An obstacle scanner and a radio antenna must stand level inside the sloping nose of a driverless tugger. Positions are from the front face of an upright 3 mm bulkhead, at the vehicle's centre and floor level. The scanner, 0.3 kg and 72 mm wide, sits 95 mm up with its centre 140 mm forward, on two M4 screws from below, 132 mm forward and ±20 mm. The antenna's socket, with a 6.35 mm thread, sits at the same height, 82 mm forward and 116 mm to the right. M5 screws come through the bulkhead from behind, 72 mm up, at 110 mm right and 20 mm left. Lid posts of 14 mm stand 141 mm forward at ±92 mm, and a 32 mm cable opening is centred 115 mm up, 70 mm right. A hand may push on the scanner with 50 N; dry halls, 150 a year.

One bend turns a laser-cut sheet into both shelf and mounting flange, so scanner and antenna share one level face. I use 3 mm S235, zinc-plated.

The flange hangs down 35 mm from the shelf, which keeps it clear of the cable opening, whose lower edge is 4 mm above the shelf. Two 6.4 mm holes in it take self-clinching M5 nuts, because no hand reaches in front of the bulkhead once the nose is closed.

The shelf is 170 mm wide at the bend, then steps. A 76 mm arm carries the scanner out to 155 mm, while the antenna's side ends at 98 mm. The step leaves the right-hand lid post free by more than 30 mm.

A 50 N push at the scanner's centre gives 50 × 140 = 7,000 N mm. Across the 170 mm bend that is 27 MPa.

The model, in CadQuery:

```python
"""Nose shelf. Holds scanner and antenna level under the nose deck."""

import cadquery as cq

SIDES = (1, -1)  # the vehicle's left (+x) and right; the nose is at y = 0
CLEAR = {2.5: 2.9, 3: 3.4, 4: 4.5, 5: 5.5, 6: 6.6, 8: 9}  # clearance holes, ISO 273 medium
CLINCH = {4: (5.4, 7.9, 2), 5: (6.4, 8.7, 2), 6: (8.7, 11, 4)}  # self-clinching nuts: hole, body, height
WALL = 3
SKIN = 2
STEP_Y = 192
ANTENNA_X = -116
ANTENNA_Y = 114
SCANNER_Y = 56
SCANNER_W = 70
SCANNER_SCREWS = [(s * 20, SCANNER_Y + 8) for s in SIDES]
STEP_BULKHEAD = STEP_Y + 2 * SKIN
SHELF_Z = 95
SHELF_SCREWS = [(x, 72) for x in (-110, 20)]

left, right, neck = ANTENNA_X - 16, SCANNER_W / 2 + 3, ANTENNA_Y + 30
bottom = SHELF_SCREWS[0][1] - 12

# Bent sheet: flange on the bulkhead, inside radius WALL
flange = (
    cq.Workplane("YZ", origin=(left, 0, 0))
    .moveTo(STEP_BULKHEAD, bottom)
    .lineTo(STEP_BULKHEAD, SHELF_Z - 2 * WALL)
    .tangentArcPoint((-2 * WALL, 2 * WALL))
    .lineTo(neck, SHELF_Z)
    .lineTo(neck, SHELF_Z - WALL)
    .lineTo(STEP_BULKHEAD - 2 * WALL, SHELF_Z - WALL)
    .tangentArcPoint((WALL, -WALL))
    .lineTo(STEP_BULKHEAD - WALL, bottom)
    .close()
    .extrude(right - left)
)

# Level plate; a third number rounds that corner
corners = [
    (left, ANTENNA_Y - 16, 8),
    (-right, ANTENNA_Y - 16, 15),
    (-right, SCANNER_Y - 15, 8),
    (right, SCANNER_Y - 15, 8),
]
plate = (
    cq.Workplane("XY", origin=(0, 0, SHELF_Z))
    .polyline([(left, neck), *[c[:2] for c in corners], (right, neck)])
    .close()
    .extrude(-WALL)
)
for x, y, r in corners:
    plate = plate.edges(cq.selectors.NearestToPointSelector((x, y, SHELF_Z - WALL / 2))).fillet(r)

clinch_holes = (
    cq.Workplane("XZ", origin=(0, STEP_BULKHEAD, 0))
    .pushPoints(SHELF_SCREWS)
    .circle(CLINCH[5][0] / 2)
    .extrude(WALL)
)

result = (
    flange.union(plate)
    .faces(">Z")
    .workplane(origin=(0, 0, SHELF_Z))
    .pushPoints(SCANNER_SCREWS)
    .hole(CLEAR[4], WALL)
    .pushPoints([(ANTENNA_X, ANTENNA_Y)])
    .hole(6.5, WALL)
    .cut(clinch_holes)
)
```
